Job: join a small propeller to the shaft of a sealed 12 V motor that runs under water in a pool.

Measured forward from the face of the motor's nose:
- The shaft is 3.17 mm in diameter and ends at 7.5 mm. A flat, 0.4 mm deep, runs from 1 mm to its end.
- A fixed mesh guard lies at 20 mm. Nothing that turns may touch it or the nose.

Propeller: plastic, hub 16 mm outside. It will be shaped to suit this part. A 2 mm web in the hub is clamped by an M4 locknut, 5 mm high.

Torque is 0.016 N m running and 0.062 N m stalled, in both directions. Thrust is up to 8 N either way. The propeller must come off with a spanner while this part stays on the shaft. Yearly need: four.

Torque in both directions rules out driving the propeller by its nut. The body is therefore an 11 mm hexagon, 9.5 mm long, that drives the hub by its flats. Turned from brass hexagon bar, it needs no milling, and brass stands short spells in pool water.

The bore is reamed to 3.2 mm for 7.2 mm. Beyond that it narrows to 3.0 mm, which the shaft can't enter. This stops the coupler before it reaches the motor's nose.

An M3 set screw, 4 mm from the back, bears on the shaft's flat. The flat is 2.1 mm wide, so stalling loads the screw with about 62 / 1.05 = 59 N. The hole opens in a face of the hexagon, where the hub covers the screw and shuts it in. The screw is 4 mm long and ends 0.3 mm below that face. With the hub's play it could still back off by about the flat's depth and let the shaft slip, so it is set with thread locker.

The M4 stud is 8.5 mm long: 2 mm for the web, 5 mm for the nut and 1.5 mm over. A neck at its root, 3 mm in diameter and 1.8 mm long, lets the thread run out.

The model, in build123d:

```python
"""Coupler. The bore takes the motor's 1/8 inch shaft; the hexagon drives the propeller.
z runs forward from the coupler's back, which sits 0.5 mm in front of the motor's nose."""

from build123d import *

SHAFT_BORE = 3.2
COUPLER_AF = 11
COUPLER_L = 9.5
COUPLER_REAM = 7.2
COUPLER_PILOT = 3.0
STUD_D, STUD_L, STUD_RELIEF = 4, 8.5, (3, 1.8)  # M4
SET_SCREW_Z = 4


def profile(points, plane=Plane.XZ):
    with BuildSketch(plane) as sketch:
        Polygon(*points, align=None)
    return sketch.sketch


relief_d, relief_l = STUD_RELIEF
end, pilot_end = COUPLER_L + STUD_L, COUPLER_REAM + 0.6
with BuildPart() as part:
    with BuildSketch():
        RegularPolygon(COUPLER_AF / 2, 6, major_radius=False)
    extrude(amount=COUPLER_L)
    revolve(profile([(0, COUPLER_L), (relief_d / 2, COUPLER_L), (relief_d / 2, COUPLER_L + relief_l), (STUD_D / 2, COUPLER_L + relief_l),
                     (STUD_D / 2, end - 0.5), (STUD_D / 2 - 0.5, end), (0, end)]), Axis.Z)
    revolve(profile([(0, 0), (SHAFT_BORE / 2 + 0.3, 0), (SHAFT_BORE / 2, 0.3), (SHAFT_BORE / 2, COUPLER_REAM), (COUPLER_PILOT / 2, COUPLER_REAM),
                     (COUPLER_PILOT / 2, pilot_end), (0, pilot_end + 0.3 * COUPLER_PILOT)]), Axis.Z, mode=Mode.SUBTRACT)
    with BuildSketch(Plane.XZ):  # M3 set screw
        with Locations((0, SET_SCREW_Z)):
            Circle(1.5)
    extrude(amount=COUPLER_AF, mode=Mode.SUBTRACT)

result = part.part
```
